Design the flexible seal of a pilot-operated air valve. It closes the main seat and separates the inlet from the back chamber. Datum: seat axis and seat face, z up.

- Seat: 4 mm bore at z 0.
- Housing: a 16 mm recess with its floor at z 0, open inside 13 mm diameter. A blind groove, 1.4 mm wide, runs 1.1 mm outward at +x.
- Clamp above: a face at z 2 outside 13.6 mm diameter. Inside it a lip, 12.6 to 13.6 mm across, reaches down to z 1.45. Further in, a backing face lies at z 2.4.
- Stiffener: an 8 mm disc on top at z 1.5, with a 0.4 mm bleed at x 3.1. The bleed must stay on the +x side, over rising inlet air.

The centre lifts 1 mm against a 0.3 N spring and must open from 0.05 MPa. Proof is 0.9 MPa. Air is dry and oil-free, -10 to 50 °C. Quantity: 20,000 a year.

Opening at 0.05 MPa calls for a skin that gives way easily, also at -10 °C. Silicone stays soft there, and the oil-free air allows it. It is compression moulded and cured onto the stiffener, which leaves no joint to leak.

The centre is 8 mm across and 1.5 mm thick, and seals on the seat. A fold 0.5 mm thick joins it to the rim over a 2.9 mm span. The fold arches toward the back chamber and rolls as the centre lifts, so it need not stretch like a flat skin. With the back chamber vented, 0.05 MPa acts on about 80 mm² outside the seat and gives 4 N, well above the spring's 0.3 N.

The bead is 1.1 mm wide and 2.5 mm high. The clamp presses it to 2 mm, a 20% squeeze.

An ear 1.2 mm wide sits in the housing's groove and keeps the bleed over the rising air. The hole under the bleed is 0.8 mm, four times its area, so it does not throttle it.

The part in build123d (millimetres):

```python
"""Diaphragm."""

from build123d import *

RIM_D = 16
BEAD_W, RIM_H, RIM_SQUEEZE = 1.1, 2, 0.5  # the diaphragm's bead, as clamped
POPPET_D = 8
POPPET_T = 1.5
FOLD_T, FOLD_R, FOLD_ROOT_R = 0.5, 0.7, 0.2  # silicone of 50 Shore A, which moulds thinner and rolls more easily than nitrile
FOLD = [(3.7, 0.6), (4.6, 0.6), (5.4, 1.8), (6.3, 1.1), (7.4, 1.1)]  # corners of the fold's middle line
BLEED_PORT_D = 0.8
BLEED_X = 3.1
EAR_W, EAR_L = 1.2, 1  # on the diaphragm's bead, in a groove of the body

with BuildPart() as diaphragm:
    with BuildSketch(Plane.XZ) as section:
        with BuildLine():  # the fold arches toward the back chamber, as the air presses it, and rolls as the centre lifts
            FilletPolyline(*FOLD, radius=FOLD_R)
            offset(amount=FOLD_T / 2)
        make_face()
        Rectangle(POPPET_D / 2, POPPET_T, align=Align.MIN)  # sealing face
        with Locations(((RIM_D - BEAD_W) / 2, (RIM_H + RIM_SQUEEZE) / 2)):
            SlotOverall(RIM_H + RIM_SQUEEZE, BEAD_W, rotation=90)
        for r, z in ((POPPET_D / 2, FOLD[0][1]), (RIM_D / 2 - BEAD_W, FOLD[-1][1])):
            fillet(section.vertices().sort_by_distance((r, z))[:2], FOLD_ROOT_R)
    revolve(axis=Axis.Z)
    with Locations((RIM_D / 2, 0, (RIM_H + RIM_SQUEEZE) / 2)):  # this ear keeps the bleed over the rising inlet air, which shuts the valve
        Box(2 * EAR_L, EAR_W, EAR_W)
    with Locations((BLEED_X, 0)):
        Hole(BLEED_PORT_D / 2)

result = diaphragm.part
```
